In a crawler's mortar feed, a gearmotor drives an auger spindle. This adapter joins the motor to the spindle's bearing housing and keeps the two in line. Datum is the housing's rear face, positive forward.

The housing has a 110 mm flange, 6 mm thick, and a 42 mm bore; its bearings start at 6 mm and must not creep backward. Four M6 screws on a 92 mm circle, at 45°, pass through motor adapter and flange into the machine. Two M4 screws come from the flange on the same circle, at 0° and 180°, and hold the cartridge together once the M6 screws are out.

The gearmotor's face is at −9 mm: 62 mm across, a 36 mm pilot 2.5 mm long, four M5 threads 8.5 mm deep on a 52 mm circle at 0°. The spindle's 23.6 mm circlip turns inside. Torque reaches 15 N m. It is hosed down. 30 a year.

Alignment matters most here, so both pilots are turned on one piece of 6061, which is then drilled on the mill and left bare.

The disc is 110 mm across, like the flange, and 9 mm thick. A 41.94 mm spigot enters the housing's bore and ends at 5.8 mm, 0.2 mm short of the bearings: it stops them from creeping without loading them. A 36 mm bore right through centres the gearmotor from behind and gives the circlip room.

The motor's M5 screws go in from the front, before the housing covers them. Their heads sink in 5.5 mm counterbores, which clear the spigot by 0.3 mm. Under each head 3.5 mm remain, so an M5 × 10 has 6.5 mm of thread in the gearbox. At 15 N m each screw holds 15 / 0.026 / 4 = 144 N, which friction carries. The M6 holes are plain, and the two M4 holes are tapped.

CAD program (FreeCAD, mm):

```python
"""Motor plate."""

import math

import FreeCAD as App
import Part
from FreeCAD import Vector

CLEAR = {3: 3.4, 4: 4.5, 5: 5.5, 6: 6.6, 8: 9, 10: 10.5, 12: 13, 16: 16.5}
LEAD = 0.5  # lead-in chamfer of bores and shaft ends
B6004 = (20, 42, 12)
SLIP = 0.03
BARREL_FLANGE_D = 110
BARREL_PCD = 92
CARTRIDGE_T, PLATE_T, GEARHEAD_PCD = 6, 9, 52  # the auger housing's flange, and the motor plate behind it
GEARHEAD_PILOT = 36


def half_section(points):
    """The face of a turned piece: radius and height."""
    corners = [Vector(r, 0, z) for r, z in points]
    return Part.Face(Part.makePolygon(corners + corners[:1]))


def on_circle(d, count=4, start=45):
    return [(d / 2 * math.cos(math.radians(start + k * 360 / count)), d / 2 * math.sin(math.radians(start + k * 360 / count))) for k in range(count)]


PLATE_TIES = on_circle(BARREL_PCD, 2, 0)
PLATE_PILOT = CARTRIDGE_T - 0.2  # reaches to the bearings
PLATE_OUTSIDE = [
    (BARREL_FLANGE_D / 2 - 1, -PLATE_T),
    (BARREL_FLANGE_D / 2, -PLATE_T + 1),
    (BARREL_FLANGE_D / 2, -LEAD),
    (BARREL_FLANGE_D / 2 - LEAD, 0),
    (B6004[1] / 2 - SLIP, 0),
    (B6004[1] / 2 - SLIP, PLATE_PILOT - LEAD),
    (B6004[1] / 2 - SLIP - LEAD, PLATE_PILOT),
]
PLATE_INSIDE = [
    (GEARHEAD_PILOT / 2 + LEAD, -PLATE_T),
    (GEARHEAD_PILOT / 2, -PLATE_T + LEAD),
    (GEARHEAD_PILOT / 2, PLATE_PILOT),
]
PLATE_SINK, PLATE_SINK_D = 5.5, 9.5

plate = half_section(PLATE_OUTSIDE + PLATE_INSIDE[::-1]).revolve(Vector(0, 0, 0), Vector(0, 0, 1), 360)

holes = []
for x, y in on_circle(BARREL_PCD):
    holes.append(Part.makeCylinder(CLEAR[6] / 2, PLATE_T + 2, Vector(x, y, -PLATE_T - 1)))
for x, y in PLATE_TIES:
    holes.append(Part.makeCylinder(2, PLATE_T + 2, Vector(x, y, -PLATE_T - 1)))
for x, y in on_circle(GEARHEAD_PCD, start=0):
    holes.append(Part.makeCylinder(CLEAR[5] / 2, PLATE_T + 2, Vector(x, y, -PLATE_T - 1)))
    holes.append(Part.makeCylinder(PLATE_SINK_D / 2, PLATE_SINK + 1, Vector(x, y, -PLATE_SINK)))

for hole in holes:
    plate = plate.cut(hole)

result = plate
Part.show(result)
```
